- Screens the left drive pinion of a laser cutter's gantry from hands that reach in over the cable trough beside it. The trough is open along the rear part of the travel.
- Datum: the pinion's axis at the underside of the gantry's saddle. x points outward, y to the rear, z up.
- Steel saddle, 22 thick, y = -362 to 252; outer edge at x = 80 as far as y = 100, then at x = 42.
- Pinion: tip radius 32, z = -22 to -44, adjustable 2 mm either way along x.
- Bed tube below: top at z = -65, unmilled, its outer corner rounded 20 and ending at x = 46. Stay 8 mm above its top.
- Trough lid, along the front part: edge at x = 48, z = -30 to -60.
- The part also carries a steel strip, 175 long, 50 wide and 4 thick, that points outward at y = -180 with its top at z = -6. Allow 1 kg of fibre and hoses 155 mm out on it.
- 200 a year, for dusty shops.

A strip hides the pinion here, and a lip along its hem, over a bar on the bed's tube, keeps fingers out. Between the pinion, at most 34 mm out when adjusted, and the saddle's outer edge, at 42 in its rear part, there is room for one straight sheet along the whole saddle. I put it at x = 37.5 to 40.5. That leaves 3.5 mm to the pinion at worst and 7.5 mm to the trough's lid.

The open trough gives no cover of its own, so the strip must hide the pinion's full height. It hangs 57 mm down, 13 mm below the teeth. Its hem is 8 mm above the level of the tube's top. Without a lip it would be about 10 mm from the tube's surface, because the tube's corner is rounded. That gap, 10.3 mm at its narrowest, would let a fingertip in, with the teeth only 14 mm behind it, where ISO 13857 asks for at least 100 mm. So the hem is folded inward as a lip, as far as x = 14, 10 mm under the teeth and its underside still 57 mm down. Over the bare tube the lip alone would leave 8 mm open. I therefore ask the bed's designer for a flat bar 12 x 8 under the lip, at x = 14 to 26, along the pinion's whole travel and 150 mm past its axis at each end, which keeps the open gap 118 mm from the teeth. The bar is to be welded on before the bed's rail seats are milled, and its top milled with them to z = -61, because over an unmilled face the lip needs 8 mm. That leaves a slot of 4 mm, too narrow for a finger. The strip guards the pinion only with this bar in place. At 614 mm long it leaves 220 mm from its rear end to the pinion, more than a finger's reach.

The fibre's strip loads it little: (0.27 kg x 88 + 1 kg x 155) x 9.81 = 1750 N mm, over 50 x 3² / 6 = 75 mm³, gives 23 MPa at rest, a tenth of S235's yield strength.

It is laser-cut from 3 mm S235 and bent once, for the lip. Saddle and fibre strip are steel too, so all three are welded and painted together.

The part in CadQuery (millimetres):

```python
"""Saddle skirt left.

The origin is the sheet's middle plane at the saddle's front end and underside: x = 39, y = -362, z = 0 from the brief's datum.
Here x points inward, toward the pinion.
"""

import cadquery as cq

TOP_Z = 605
CHANNEL_T = 3
GUIDE_30_TOP = 45
PAD_Z = 625
SADDLE_Y = (508, 970, 1122)
SADDLE_Z = PAD_Z + GUIDE_30_TOP
BED_GAP = 8  # between what rides on the gantry and the bed's unmilled faces
LIP_X = 25  # the lip's edge; it keeps fingers from the pinion, over a bar on the bed's tube

hem = TOP_Z + BED_GAP
half, foot = CHANNEL_T / 2, hem - SADDLE_Z

result = (
    cq.Workplane("XZ")
    .moveTo(-half, 0)
    .lineTo(-half, foot + 2 * CHANNEL_T)
    .tangentArcPoint((2 * CHANNEL_T, -2 * CHANNEL_T))  # the bend's inside radius is one thickness
    .lineTo(LIP_X, foot)
    .lineTo(LIP_X, foot + CHANNEL_T)
    .lineTo(half + CHANNEL_T, foot + CHANNEL_T)
    .tangentArcPoint((-CHANNEL_T, CHANNEL_T))
    .lineTo(half, 0)
    .close()
    .extrude(SADDLE_Y[0] - SADDLE_Y[2])  # to the rear
)
```
